Four posts carry the front pivots of a robot's turning bars. The outer two overhang the sides of the table they belong to, and this part joins all four to it.

Datum: table centreline and top face; distances back from the table's front edge.

- Table: ±160 mm wide. M4 threads 18 mm back, at 0, ±70 and ±140 mm. Two 4 mm dowels, 5.5 mm proud, 18 mm back, at ±105 mm.
- Posts: feet 55 × 14 mm, underside 15 mm above the table, centred at ±52.5 and ±157.5 mm. Each has two M4 screws from above, 46 mm apart, 6 mm back.
- The posts must stay in line if the part is taken off and refitted.
- Load: a hand's 100 N pressing down on an outer post.
- One per machine, 200 a year.

The outer posts' feet end at 157.5 + 27.5 = 185 mm, which is 25 mm past the table's side. So the part is one straight bar, 370 mm long and 15 mm high, that bridges the overhang.

Its 25 mm width holds two rows of M4: five screws down into the table, and eight threads for the posts 12 mm ahead of them. The table screws lie clear of the posts' feet, so the bar comes off with its posts still aligned on it. Their heads are sunk, with 10.5 mm of metal left below.

With 100 N pressing down on the outermost post screw, 20.5 mm beyond the table, stress is about 100 × 20.5 / 937 = 2.2 MPa.

Underneath, one dowel enters a hole and the other a short slot that points at it. That fixes place and angle and forgives a small error of pitch. Milled 6061, anodised.

CAD program (CadQuery, mm):

```python
"""Cross bar. z = 0 on the table's top face, y = 0 on its centreline; x runs forward, and the table's front edge is at x = 591."""

from math import radians, tan
import cadquery as cq

CLEARANCE = {3: 3.4, 4: 4.5, 5: 5.5, 6: 6.6, 8: 9}
COUNTERBORE = {3: 6.5, 4: 7.5, 5: 9.5, 6: 11, 8: 14}
DOWEL = 4
DOWEL_SLIP = 4.02
DOWEL_DEPTH = 6.5
DOWEL_SLOT = 6
BAR_PITCH = 105  # from one turning bar, and its post, to the next
BAR_Y = [(k - 1.5) * BAR_PITCH for k in range(4)]
POST_X = 578
POST_T = 14
POST_FOOT_HALF = 27.5
POST_BOLT = 23
CROSS_X, CROSS_HALF, CROSS_H = (567, 592), BAR_Y[-1] + POST_FOOT_HALF, 15
CROSS_BOLTS = [(573, 70 * k) for k in range(-2, 3)]
CROSS_DOWELS = [(573, -BAR_PITCH), (573, BAR_PITCH)]


def dowelled(place, diameter, depth, lead_in=0.3):
    """A blind reamed hole over its drilled pilot."""
    reamed, pilot = diameter / 2, (DOWEL - 0.2) / 2
    pilot_depth = depth + 0.6
    # the pilot ends in the drill's 118 degree point
    point = pilot_depth + pilot / tan(radians(59))
    return (
        cq.Workplane("XZ", origin=(*place, 0))
        .polyline([
            (0, 0),
            (reamed + lead_in, 0),
            (reamed, lead_in),
            (reamed, depth),
            (pilot, depth),
            (pilot, pilot_depth),
            (0, point),
        ])
        .close()
        .revolve(360, (0, 0, 0), (0, 1, 0))
    )


def dowel_slot(place, depth=DOWEL_DEPTH):
    """At the second of a joint's two dowels, toward the first: it sets the piece's angle and takes up any error of pitch."""
    return cq.Workplane("XY", origin=(*place, 0)).slot2D(DOWEL_SLOT, DOWEL_SLIP, 90).extrude(depth)


POST_BOLTS = [(POST_X + POST_T / 2, y + side) for y in BAR_Y for side in (-POST_BOLT, POST_BOLT)]

result = (
    cq.Workplane("XY", origin=(sum(CROSS_X) / 2, 0, 0))
    .box(CROSS_X[1] - CROSS_X[0], 2 * CROSS_HALF, CROSS_H, centered=(True, True, False))
    .edges("|Z")
    .fillet(2)
    .faces(">Z")
    .workplane(origin=(0, 0, 0))
    .pushPoints(CROSS_BOLTS)
    .cboreHole(CLEARANCE[4], COUNTERBORE[4], CROSS_H - 10.5)
    .faces(">Z")
    .workplane(origin=(0, 0, 0))
    .pushPoints(POST_BOLTS)
    .hole(4)
    .cut(dowelled(CROSS_DOWELS[0], DOWEL_SLIP, DOWEL_DEPTH))
    .cut(dowel_slot(CROSS_DOWELS[1]))
)
```
